Two of these cups hold a ball between them in a steering valve, one on each side, and carry its push along the valve's axis.

- Ball: 16 mm, hardened, with a 10 mm neck leaving square to the axis; a 2 mm fillet joins neck and ball
- Sleeve bore: 18.5 mm
- Back of each cup: 11 mm from the ball's centre. One rests on a flat floor with a 6 mm grease hole, the other on a wave washer, 16 mm outside and 8.4 inside
- Load: up to 2 kN, reversing
- Small swivelling movements, in grease that comes through the floor's hole
- 8,000 a year, both positions alike

Rubbing under a reversing load asks for a hard surface, so the cup is 16MnCr5, turned, case-hardened and ground.

Its face stands 6 mm from the ball's centre. Two cups then leave 12 mm between them, which clears the 10 mm neck and its fillets. With the back at 11 mm, the cup is 5 mm thick. The outside is 18.3 mm, a loose fit in the sleeve, so the ball can find its own centre.

The hollow is a plain 8 mm radius, matching the ball. A 7 mm hole through the middle lets grease reach it. What remains is a ring from 7 to 10.6 mm across, about 49 mm² seen along the axis, so 2 kN presses on it with 40 MPa. Both edges of the outside are chamfered for entry into the sleeve.

CAD program (CadQuery, mm):

```python
"""Ball seat."""

import cadquery as cq

BALL_D = 16
SEAT_D = 18.3
SEAT_HOLE = 7
SEAT_FACE = 6
SEAT_BACK = 11

stock = 0

seat = (
    cq.Workplane("XY", origin=(0, 0, SEAT_FACE))
    .circle(SEAT_D / 2)
    .extrude(SEAT_BACK - SEAT_FACE)
    .faces("<Z").edges().chamfer(0.5)
    .faces(">Z").edges().chamfer(0.6)
    .faces(">Z").workplane(origin=(0, 0, SEAT_BACK)).hole(SEAT_HOLE)
    .cut(cq.Workplane("XY").sphere(BALL_D / 2 - stock))
)

result = seat
```
